A sweeping robot sucks dust out of its litter tray through a screen in the tray's top. The joint between the screen and the fixed roof above must be tight, yet the tray slides out sideways every day.

- Datum: the centre of the screen, at the level of the tray's top.
- The screen's rim stands 2 mm above the tray. Its opening is 296 × 40 mm, and its top face 306 × 52 mm outside. Both short ends are ramped on their outer side; their inner edges, at the opening, are square.
- The roof is flat steel, 6 mm above the tray's top. It stays flat for 28 mm ahead of the centre. A 37 mm hole over the centre leads to the suction hose.
- The tray moves along the screen's long side.
- Dusty air, up to 40 °C.
- 400 a year.

The rim leaves 4 mm under the roof, and the tray's height will vary a little, so the seal needs travel rather than force. Soft foam 6 mm thick is squeezed by 2 mm, a third of its height.

It is bonded to the roof, not to the tray. It therefore stays put when the tray is taken out, and on the way back the rim's leading end pushes under it with its ramp. The other end does not: it arrives with its square inner edge while the foam hangs 2 mm into the screen's opening, and catches it. On the way out the inner end does the same. The screen's designer is therefore asked for a ramp on the inside of both short ends too, 2 mm high and 3 mm long, across the whole opening and round its corners. Its foot is to be rounded to 2 mm, because a tray that stands a little high lets the foam hang below it. The ramp leaves 2 mm of the 5 mm top face at full squeeze, and the gasket covers that strip with 2 mm to spare outside and 3 mm inside, so its own shape stays as it is. No gasket is cut until the screen has these ramps.

The frame is 310 × 54 mm outside with a 296 × 40 mm opening, which makes a band 7 mm wide. The opening matches the screen's, so no foam hangs in the air stream. Outside it runs 1 to 2 mm past the rim's top face, which allows for a tray that sits slightly off. A steel-rule die cuts the flat ring in one stroke.

The model, in CadQuery:

```python
"""Screen gasket."""

import cadquery as cq

TRAY_SCREEN = (300, 44)
SCREEN_PAD = 6
SCREEN_GASKET = ((TRAY_SCREEN[0] + 10, TRAY_SCREEN[1] + 10), 8), ((TRAY_SCREEN[0] - 4, TRAY_SCREEN[1] - 4), 4)     # outside and opening: size, radius


def pane(width, height, radius, t):
    return cq.Workplane("XY").rect(width, height).extrude(t).edges("|Z").fillet(radius)


outside, opening = (pane(*size, radius, SCREEN_PAD) for size, radius in SCREEN_GASKET)

result = outside.cut(opening)
```
